- One of the lifting propellers of a 30 g indoor quadcopter, turning anticlockwise seen from above.
- Datum: front face of the motor can, on the shaft's axis, z up.
- Shaft: 0.8 mm diameter, plain, tip at z 4.5 mm. A bearing nose, 2.2 mm across, stands up to z 0.5 mm.
- Guard ring around it: inside radius 16.2 mm at z 1, widening to 17.6 mm at z 4.3. Under a hard press its wall can move 0.4 mm inward.
- Fixed parts below reach up to z 0 mm.
- Duty: 14 g of lift at 35,000 rpm for 0.7 mN m; 50,000 rpm unloaded; 1.2 mN m when blocked.
- It strikes curtains, hair and fingers, and is replaced by hand.
- 2,000 a year.

Repeated strikes call for a tough plastic, and the twisted blades for a mould, so this is injection-moulded PA6.

A radius of 15.5 mm leaves 0.7 mm to the guard, more than its 0.4 mm movement. Four blades fall from about 35° near the hub to 18° at the tip, which gives a pitch near 30 mm over the outer half. They are 0.9 mm thick at the root and 0.75 mm at the tip. At 50,000 rpm the tips run at 81 m/s, and the pull in the blade stays below 1,130 x 81² / 2 = 3.7 MPa.

The domed hub is hollow, which keeps its skirt and the wall of the central boss near 0.9 mm. Three flats in the bore, 0.75 mm across their inscribed circle, are crushed by the 0.8 mm shaft over about 3.2 mm. The bore ends on the shaft's tip, which sets the height, and the boss is set back 0.4 mm, which keeps it 0.5 mm off the bearing nose. The sprue is clipped in a dimple on the dome.

The part in FreeCAD (millimetres):

```python
"""Propeller CCW. Its origin is the underside of the hub, 0.6 mm above the front face of the motor can.

PROP_Z, MOTOR_SEAT and MOTOR_Z are heights above the underside of the aircraft's feet.
"""

import math
import FreeCAD as App
import Part
from FreeCAD import Vector

DRAFT = 1
TAPER = math.tan(math.radians(DRAFT))
MOTOR_SEAT = 3.2
LEAD_IN = 0.3
PROP_R, BLADES, PROP_Z = 15.5, 4, 18.8
HUB_R, HUB_SKIRT, HUB_H = 3.3, 3, 6.7
HUB_WALL, HUB_ROOM_H, BOSS_R = 0.9, 4.4, 1.3
PROP_BORE, PROP_FLATS, PROP_GRIP = 0.9, 3, 0.75  # three flats in the bore are crushed by the 0.8 mm shaft
BOSS_SUNK = 0.4  # keeps the boss off the motor's nose
GATE_DIMPLE_R, GATE_DIMPLE_DEPTH = 0.85, 0.25  # wide enough for the direct sprue of a two-plate mould
BLADE_EDGE, BLADE_CREST = 0.4, 0.55  # the land on each edge; the thickest line, as a share of the chord
BLADE = [(2, (2.3, 3.5), (-1.4, 0.3), 0.9), (5, (3.5, 3.8), (-1.6, 0.2), 0.9), (8, (3.7, 3.3), (-1.6, 0.2), 0.85),
         (11.5, (3.0, 2.4), (-1.7, 0.4), 0.8), (15.6, (1.6, 1.8), (-1.7, 0.7), 0.75)]
MOTOR_L = 15
SHAFT_OUT = 4.5
MOTOR_Z = MOTOR_SEAT + MOTOR_L
PROP_BORE_DEPTH = MOTOR_Z + SHAFT_OUT - PROP_Z  # the propeller stops on the shaft's tip
ORIGIN, Z_AXIS = Vector(0, 0, 0), Vector(0, 0, 1)


def turned(points):
    """A solid of revolution about z, from points (r, z)."""
    corners = [Vector(r, 0, z) for r, z in points]
    return Part.Face(Part.makePolygon(corners + corners[:1])).revolve(ORIGIN, Z_AXIS, 360)


def polar(radius, angle):
    return Vector(radius * math.cos(angle), radius * math.sin(angle), 0)


sections = []
for radius, lead, trail, thickness in BLADE:
    lead, trail, edge = Vector(radius, *lead), Vector(radius, *trail), Vector(0, 0, BLADE_EDGE)
    chord = lead - trail
    crest = trail + chord * BLADE_CREST + Vector(0, 0, thickness * chord.Length / chord.y)
    back = Part.BSplineCurve()
    back.interpolate([lead + edge, crest, trail + edge])
    lands = Part.makePolygon([trail + edge, trail, lead, lead + edge])
    sections.append(Part.Wire(lands.Edges + [back.toShape()]))
blade = Part.makeLoft(sections, True, False, False, 8)
# the cylinder's seam is turned away from the blade's tip
blade = blade.common(Part.makeCylinder(PROP_R, HUB_H).rotated(ORIGIN, Z_AXIS, 180))

# the bore's profile: an arc at each corner, and a flat to the next
step = 2 * math.pi / PROP_FLATS
half = step / 2 - math.acos(PROP_GRIP / PROP_BORE)
edges = []
for i in range(PROP_FLATS):
    start, middle, end, following = [polar(PROP_BORE / 2, i * step + a) for a in (-half, 0, half, step - half)]
    edges += [Part.Arc(start, middle, end).toShape(), Part.LineSegment(end, following).toShape()]
bore = Part.Face(Part.Wire(edges)).extrude(Vector(0, 0, PROP_BORE_DEPTH))
bore = bore.multiFuse([
    Part.makeCylinder(BOSS_R + LEAD_IN, BOSS_SUNK),
    Part.makeCone(PROP_GRIP / 2 + LEAD_IN, PROP_GRIP / 2 - 0.05, LEAD_IN, Vector(0, 0, BOSS_SUNK)),
]).removeSplitter()

top, side = Vector(0, 0, HUB_H), Vector(HUB_R, 0, HUB_SKIRT)
dome = Part.ArcOfEllipse(Part.Ellipse(top, side, Vector(0, 0, HUB_SKIRT)), 0, math.pi / 2)
skirt = Part.makePolygon([top, ORIGIN, Vector(HUB_R, 0, 0), side])
prop = Part.Face(Part.Wire(skirt.Edges + [dome.toShape()])).revolve(ORIGIN, Z_AXIS, 360)
prop = prop.multiFuse([blade.rotated(ORIGIN, Z_AXIS, i * 360 / BLADES) for i in range(BLADES)]).removeSplitter()
room_r, lean = HUB_R - HUB_WALL, HUB_ROOM_H * TAPER
prop = prop.cut(turned([(BOSS_R, 0), (room_r, 0), (room_r - lean, HUB_ROOM_H - LEAD_IN), (room_r - lean - LEAD_IN, HUB_ROOM_H), (BOSS_R + lean, HUB_ROOM_H)]))
prop = prop.cut(bore)
# the sprue is clipped in this dimple
prop = prop.cut(Part.makeCone(GATE_DIMPLE_R, GATE_DIMPLE_R + 1, 1, Vector(0, 0, HUB_H - GATE_DIMPLE_DEPTH)))

result = prop.removeSplitter()
Part.show(result)
```
